Pneumatic valves on a 133 x 279 x 6 plate need a housing against knocks and coarse dust on a lifting mast, 60 a year, open at the front for setting. From the centre of its outer back face, four M6 screws pass at x ±55, y ±122; a G3/8 coupling leaves the right side at y 54, 37.5 forward; at the top an M8 stem passes at x 28, 27.5 forward, and a hose grommet for a 15 mm hole at x -34, 37.5 forward; two more such grommets sit in the floor at x -38 and -10, 52 forward. A blind plug fills a 7 mm hole in the right side at y 133, 14 forward. A lid 12 deep on a 2 mm seal closes it, with its face 99 from the back.

At 60 a year a folded box needs no tooling of its own. It is DC01 sheet, 1.5 mm thick, laser cut with every opening and then bent up on four sides and painted.

The back is 140 x 286, so the valve plate lies flat between the bend radii with half a millimetre to spare. The sides are 85 deep: 99 less the lid and the seal.

The sides meet at the corners with a gap of about 0.4 mm and aren't welded. The bend reliefs leave an opening of about 3 mm at each back corner, and coarse dust, with grains under 1 mm, would get in there. So before painting, the four reliefs and the corner gaps are filled with paintable seam sealant, wiped flush inside so that the valve plate and the lid's seal still seat. The lid is folded the same way, and its designer is asked to fill its four reliefs, also about 3 mm, and its corner gaps likewise. The M8 stem leaves a gap of 1 mm all round in its hole, on top where dust settles: a rubber washer 20 across and 2 thick, which fits the stem closely, is pushed down onto the top before the knob goes on. Once the hoses are in, the gaps round them in their grommets are stopped with sealing putty.

So closed, the box would hold the air that the valves blow off inside it, about 400 l/min while the lift sinks. A 30 mm vent in the floor lets it out, and steel gauze of 0.1 mm mesh, glued over the vent from inside after painting, keeps coarse dust from coming in. A third of the gauze is open, about 240 mm², so the air leaves at some 28 m/s and the pressure inside stays near 0.01 bar.

The openings are 18 mm for the coupling, 10 for the stem, 15 for the grommets and 30 for the vent. Four 6.6 mm holes in the back let the mounting screws reach through to the valve plate's side, so the thin sheet is clamped and carries no thread. A 7 mm hole in the right side takes a blind plug.

The part in CadQuery (millimetres):

```python
"""Control box, lying on its back: the origin is the centre of the outer back face, z points forward and y to the box's top."""

import math
import cadquery as cq

LEFT = (-1, 0, 0)
BACK = (0, 1, 0)
FRONT = (0, -1, 0)
SIDES = (-1, 1)
CLEARANCE = {4: 4.5, 5: 5.5, 6: 6.6, 8: 9, 10: 11, 12: 13.5}
G38 = 16.66


def four(x, y, z):
    return [(i * x, j * y, z) for i in SIDES for j in SIDES]


def polar(r, angle, z=0):
    return (r * math.cos(math.radians(angle)), r * math.sin(math.radians(angle)), z)


SHEET_T = 1.5
BOX_W = 140
BOX_H = 286
BOX_DEEP = 85
CORNER_GAP = 0.3  # filled with seam sealant before painting, like the bend reliefs
BOX_SCREWS = four(55, 122, 0)
VALVE_PLATE_T = 6
VALVE_Z = SHEET_T + VALVE_PLATE_T
REGULATOR = 40
REGULATORS_AT = [(28, 102), (-36, -33)]  # the first one's stem passes through the top
BOOSTER = 60
BOOSTER_AT = (38.5, 54)
MANIFOLD_AT = (-34, 98)
GROMMET_HOLE = 15
OUTLET_Z = VALVE_Z + BOOSTER / 2
PILOT_EXITS = [(-38, 52), (-10, 52)]  # the floor's two grommets: x, and how far forward
BOX_PLUG = (133, 14)
PLUG_HOLE = 7
VENT = (35, 45)  # in the floor, with gauze glued over it inside: x, and how far forward
VENT_D = 30


def angle_section(plane, t, r, along, up):
    """Sheet bent square: the outer corner lies at the origin, one leg runs along -x and one up."""
    mid = math.sqrt(0.5)
    return (
        cq.Workplane(plane)
        .moveTo(0, r + t)
        .lineTo(0, up)
        .lineTo(-t, up)
        .lineTo(-t, r + t)
        .threePointArc((-r - t + r * mid, r + t - r * mid), (-r - t, t))
        .lineTo(-along, t)
        .lineTo(-along, 0)
        .lineTo(-r - t, 0)
        .threePointArc(((r + t) * (mid - 1), (r + t) * (1 - mid)), (0, r + t))
        .close()
    )


def peg(point, way, d, length):
    """A round peg that starts at point."""
    return cq.Workplane(cq.Plane(origin=point, normal=way)).circle(d / 2).extrude(length)


def tray(deep):
    """The box or its lid: four sides bent up, with relieved corners."""
    t = SHEET_T
    part = cq.Workplane("XY").box(BOX_W - 4 * t, BOX_H - 4 * t, t, centered=(True, True, False))
    for angle, out, wide in ((0, BOX_W, BOX_H), (90, BOX_H, BOX_W), (180, BOX_W, BOX_H), (270, BOX_H, BOX_W)):
        side = cq.Plane(origin=polar(out / 2, angle), xDir=polar(1, angle), normal=polar(1, angle - 90))
        bend = angle_section(side, t, t, 3 * t, deep).extrude(wide / 2 - 2 * t, both=True)
        wall = (
            cq.Workplane(side)
            .moveTo(-t, 3 * t)
            .rect(t, deep - 3 * t, centered=False)
            .extrude(wide / 2 - t - CORNER_GAP, both=True)
        )
        part = part.union(bend).union(wall)
    screws = cq.Workplane("XY").pushPoints(BOX_SCREWS).circle(CLEARANCE[6] / 2).extrude(t)
    return part.cut(screws)


part = (
    tray(BOX_DEEP)
    .cut(peg((BOX_W / 2, BOOSTER_AT[1], OUTLET_Z), LEFT, G38 + 1.34, SHEET_T))
    .cut(peg((REGULATORS_AT[0][0], BOX_H / 2, VALVE_Z + REGULATOR / 2), FRONT, 10, SHEET_T))
    .cut(peg((MANIFOLD_AT[0], BOX_H / 2, OUTLET_Z), FRONT, GROMMET_HOLE, SHEET_T))
    .cut(peg((BOX_W / 2, *BOX_PLUG), LEFT, PLUG_HOLE, SHEET_T))
)
for x, z in PILOT_EXITS:
    part = part.cut(peg((x, -BOX_H / 2, z), BACK, GROMMET_HOLE, SHEET_T))
part = part.cut(peg((VENT[0], -BOX_H / 2, VENT[1]), BACK, VENT_D, SHEET_T))

result = part
```
